A hollow welded arm joins a lunar rover's steering housing to its wheel drive, and this piece is the arm's outer wall. Measure inboard from the steering axis and up from the axle, in mm. The housing is 172 in diameter and spans 432 to 575 up. The drive's round plate, 176 in diameter on the axle, faces inboard at 60. Two flat sides, 85 apart, will be cut to this wall's line. The opposite wall runs level at 467 up, upright at 270 inboard, then slants from 300 up to the plate at 70 up.

The arm swings with the steering and must stay within 430 of its axis. A wheel load of 1,190 N in Earth tests acts on that axis. Everything is aluminium and TIG welded. Four are needed a year.

The load acts on the steering axis while the arm's upright part stands off to one side, so that part bends: 1,190 N x 0.33 m = 390 N m. Depth is what helps. I put this wall upright at 385 mm, which makes the box 115 mm deep and keeps its corners 388 mm from the axis as it swings. With 2.5 mm walls the stress is about 11 MPa, low enough for welded metal.

The top runs level at 572 mm, just under the housing's upper edge, where there is still metal to weld to. It turns down on a 170 mm radius. A second bend of 25 mm radius leads it to the drive plate, 70 mm below the axle.

5052-H32 sheet rolls and welds well. The strip is laser-cut 85 mm wide to fit between the sides. Its upper end is hollowed to the housing's curve, and its lower end is cut square across the sheet, so that its inner edge meets the plate.

CAD program (build123d, mm):

```python
"""Yoke back."""

import math
from functools import cache
from build123d import *

YOKE_W, YOKE_T, YOKE_END = 90, 2.5, 60  # the yoke's sizes run inboard and up from the wheel's middle
YOKE_TOP = 572
YOKE_UNDER = 467
YOKE_OUTER = 385
YOKE_OUTER_R = 170
YOKE_OUTER_KNEE = 242
YOKE_END_H = 140
STEER_D = 172
UP = (Align.CENTER, Align.CENTER, Align.MIN)


def sin(degrees):
    return math.sin(math.radians(degrees))


def tan(degrees):
    return math.tan(math.radians(degrees))


def outline(corners, plane=Plane.XY):
    """A closed sketch through corners (u, v) or (u, v, size): a positive size rounds the corner, a negative one chamfers it."""
    points, runs = [Vector(*c[:2]) for c in corners], []
    for k, corner in enumerate(corners):
        here, size = points[k], corner[2] if len(corner) > 2 else 0
        back, ahead = (points[k - 1] - here).normalized(), (points[(k + 1) % len(points)] - here).normalized()
        half = back.get_angle(ahead) / 2
        reach = size / tan(half) if size > 0 else -size
        crest = here + (back + ahead).normalized() * (size / sin(half) - size) if size > 0 else None
        runs.append((here + back * reach, crest, here + ahead * reach))
    with BuildSketch(plane) as sketch:
        with BuildLine():
            for (start, crest, end), (following, _, _) in zip(runs, runs[1:] + runs[:1]):
                if crest is not None:
                    ThreePointArc(start, crest, end)
                elif (end - start).length > 1e-6:
                    Line(start, end)
                if (following - end).length > 1e-6:
                    Line(end, following)
        make_face()
    return sketch.sketch


def strip(corners, t):
    """The corners of a sheet of thickness t that lies to the left of a line; a corner's size is its radius on that line."""
    points, far = [Vector(*c[:2]) for c in corners], []
    ways = [(b - a).normalized() for a, b in zip(points, points[1:])]
    for corner, point, a, b in zip(corners, points, ways[:1] + ways, ways + ways[-1:]):
        moved = point + Vector(-a.Y - b.Y, a.X + b.X) * (t / (1 + a.dot(b)))
        far.append((moved.X, moved.Y, corner[2] - math.copysign(t, a.cross(b).Z) if len(corner) > 2 else 0))
    return [*corners, *far[::-1]]


def frame(origin, z, x=None):
    return Location(Plane(origin, x_dir=x, z_dir=z))


YOKE_ROOT = math.sqrt((STEER_D / 2) ** 2 - (YOKE_W / 2 - YOKE_T) ** 2)
YOKE_BACK = [(YOKE_ROOT, YOKE_TOP), (YOKE_OUTER, YOKE_TOP, YOKE_OUTER_R), (YOKE_OUTER, YOKE_OUTER_KNEE, 25), (YOKE_END, -YOKE_END_H / 2)]


def yoke_strip(corners):
    """A wall between the yoke's sides, cut round the steering can at one end and square at the other."""
    corners = [(YOKE_ROOT + 2, c[1]) if c[0] == YOKE_ROOT else c for c in corners]
    with BuildPart() as wall:
        extrude(outline(strip(corners[::-1], YOKE_T)), amount=YOKE_W / 2 - YOKE_T, both=True)
        with Locations(frame((0, YOKE_UNDER - 10, 0), (0, 1, 0))):
            Cylinder(STEER_D / 2, STEER_D, align=UP, mode=Mode.SUBTRACT)
    return wall.part


@cache
def make_yoke_back():
    reach = Vector(YOKE_OUTER - YOKE_END, YOKE_OUTER_KNEE + YOKE_END_H / 2).normalized()
    start = Vector(*YOKE_BACK[-1]) + reach * (YOKE_T * reach.Y / reach.X)
    return yoke_strip([*YOKE_BACK[:-1], (start.X, start.Y)])


result = make_yoke_back()
```
